- Encloses the encoder at the rear of a servo motor and carries the encoder's receptacle. 3,000 a year.
- Datum: the rear shield's flat back. From it rises a ring 99.9 mm across and 5.5 high, with a 1.5 mm O-ring in its groove. Four M4 threads lie at (±46, ±46) from the shaft axis.
- Inside: an encoder 48 mm across, ending 39 mm behind the datum, with a 5 mm lead looped round it at radius 35.
- Receptacle: axis 31 mm behind the datum, pointing straight up. Flange 38 mm square, four M3 screws 29 mm apart, body 27 mm across. Body and solder cups reach 13 mm behind the flange, and the lead must bend up into them. A 1 mm gasket under it should be squeezed to 0.8 mm.
- The motor's room ends 60 mm behind the datum.
- Body near 110 °C, water jets and dust; plugging forces only.

Sealing and a square seat for the receptacle call for a stiff, drafted shell: A356 from a gravity die, with one slide for the sideways hole.

A round cup 108 mm across, with walls of about 5 mm, stands on a 112 mm square foot. The foot's corners put the four M4 screws outside the cup, so no screw pierces the sealed space. The mouth is bored to 100 mm and 6 mm deep, which clears the 5.5 mm ring. The cover ends at 60 mm, leaving 16 mm behind the encoder.

The receptacle stands on a block 40 mm wide whose face is 84 mm above the axis. The solder cups then end about 72 mm up, well outside the lead's loop at 35 mm, so it can bend. Round each M3 hole a cast pad stands 0.8 mm high. The flange stops on the pads, so the screws cannot crush the gasket. Only the joint, register, holes and threads are machined.

The model, in build123d:

```python
"""Encoder cover."""

from math import hypot, radians, tan
from build123d import *

FRAME = 180
LENGTH = 346
LEAD_IN = 0.5
STOCK = 1.2  # on faces that are turned
OUTER_DRAFT = 1.5
BORE_DRAFT = 2
ROOT_R = 1.5
FLANGE_T = 18
HOUSING_L = 256
HOUSING_TO = FLANGE_T + HOUSING_L
SHIELD_T = 12
SHIELD_TO = HOUSING_TO + SHIELD_T
COVER_REGISTER_D = 100
COVER_RING_H = 5.5
COVER_SCREWS = 92
COVER_SCREW_HOLE = 4.5
COVER_L = LENGTH - SHIELD_TO
FOOT_W, FOOT_T, FOOT_R, CUP_D, CUP_WALL, CUP_R = 112, 5, 10, 108, 5, 7
PAD_W, PAD_HEIGHT = 40, 84
SIGNAL_RECEPTACLE = (38, 3, 29, 3.4, 32, 21.5, 27)  # YD28, fifteen contacts
SIGNAL_AT = 317
GASKET_FITTED = 0.8
STOP_D = 6
UP = (Align.CENTER, Align.CENTER, Align.MIN)
DOWN = (Align.CENTER, Align.CENTER, Align.MAX)
DRILL_POINT = 140


def slope(angle):
    return tan(radians(angle))


def square(spacing):
    return [(i * spacing / 2, j * spacing / 2) for i in (1, -1) for j in (1, -1)]


def section(*corners, plane=Plane.XZ):
    """A closed outline through (x, y) or (x, y, radius); on the XZ plane these are radius and station of a turned piece."""
    with BuildSketch() as outline:
        Polygon(*[corner[:2] for corner in corners], align=None)
        for radius in sorted({corner[2] for corner in corners if len(corner) == 3}):
            places = [corner[:2] for corner in corners if corner[2:] == (radius,)]
            fillet([vertex for vertex in outline.vertices() if any(hypot(vertex.X - x, vertex.Y - y) < 0.001 for x, y in places)], radius)
    return plane * outline.sketch


def drilled(d, depth, point=DRILL_POINT):
    """A blind hole that runs down from z = 0 and ends in the drill's point."""
    with BuildPart() as hole:
        revolve(section((0, 0), (d / 2, 0), (d / 2, -depth), (0, -depth - d / 2 / slope(point / 2))), Axis.Z)
    return hole.part


def tapped(d, pitch, thread, depth, point=DRILL_POINT):
    """A blind tapped hole that runs down from z = 0."""
    with BuildPart() as hole:
        add(drilled(d - pitch, depth, point))
        Cylinder(d / 2, thread, align=DOWN)
    return hole.part


PAD_AT = SIGNAL_AT - SHIELD_TO
PAD_PLANE = Plane(origin=(0, PAD_HEIGHT, PAD_AT), x_dir=(-1, 0, 0), z_dir=(0, 1, 0))
PAD_HOLE = SIGNAL_RECEPTACLE[6] + 2
PAD_THREAD, PAD_DRILLED = 8.5, 10.5
COVER_BORED = COVER_RING_H + 0.5


def cup_room():
    inner = COVER_REGISTER_D / 2 - STOCK
    with BuildPart() as room:
        revolve(section((0, -STOCK), (inner, -STOCK), (inner - COVER_L * slope(OUTER_DRAFT), COVER_L - CUP_WALL, CUP_R - CUP_WALL), (0, COVER_L - CUP_WALL)), Axis.Z)
    return room.part


def cover_casting():
    """The encoder cover as it leaves the die, which parts behind the foot; a slide forms the receptacle's hole."""
    outer, lean = CUP_D / 2, slope(OUTER_DRAFT)
    pad_from, pad_to, half = PAD_AT - PAD_W / 2, PAD_AT + PAD_W / 2, PAD_W / 2 + 0.5
    with BuildPart() as casting:
        # the block that carries the receptacle
        extrude(section((FOOT_W / 4, FOOT_T), (FOOT_W / 2, FOOT_T), (PAD_HEIGHT, pad_from), (PAD_HEIGHT, pad_to), (FOOT_W / 4, pad_to), plane=Plane.YZ), amount=PAD_W, both=True)
        extrude(section((-half, 0), (half, 0), (half - pad_to * slope(1), pad_to, 2), (pad_to * slope(1) - half, pad_to, 2)), amount=FRAME, both=True, mode=Mode.INTERSECT)
        # cup and foot
        revolve(section((0, FOOT_T), (outer, FOOT_T), (outer - COVER_L * lean, COVER_L, CUP_R), (0, COVER_L)), Axis.Z)
        fillet(casting.edges(Select.NEW).filter_by(lambda edge: edge.center().Z > pad_from), ROOT_R)
        with BuildSketch(Plane.XY.offset(FOOT_T)):
            RectangleRounded(FOOT_W, FOOT_W, FOOT_R)
        extrude(amount=FOOT_T + STOCK, dir=(0, 0, -1), taper=BORE_DRAFT)
        with Locations((0, 0, FOOT_T)):
            Cone(outer + ROOT_R, outer - ROOT_R, 2 * ROOT_R, align=UP)
        add(cup_room(), mode=Mode.SUBTRACT)
        with Locations(PAD_PLANE):
            Cone(PAD_HOLE / 2 - PAD_HEIGHT / 2 * slope(BORE_DRAFT), PAD_HOLE / 2, PAD_HEIGHT / 2, align=DOWN, mode=Mode.SUBTRACT)
            with Locations(*square(SIGNAL_RECEPTACLE[2])):
                Cylinder(STOP_D / 2, GASKET_FITTED, align=UP)
    return casting.part


register = COVER_REGISTER_D / 2
with BuildPart() as cover:
    add(cover_casting())
    revolve(section((0, -STOCK), (FRAME, -STOCK), (FRAME, 0), (register + LEAD_IN, 0), (register, 2 * LEAD_IN), (register, COVER_BORED), (0, COVER_BORED)), Axis.Z, mode=Mode.SUBTRACT)
    with Locations(*[(x, y, FOOT_T) for x, y in square(COVER_SCREWS)]):
        Hole(COVER_SCREW_HOLE / 2, FOOT_T + 1)
    with Locations(PAD_PLANE.offset(GASKET_FITTED)), Locations(*square(SIGNAL_RECEPTACLE[2])):
        add(tapped(3, 0.5, PAD_THREAD, PAD_DRILLED), mode=Mode.SUBTRACT)

result = cover.part
```
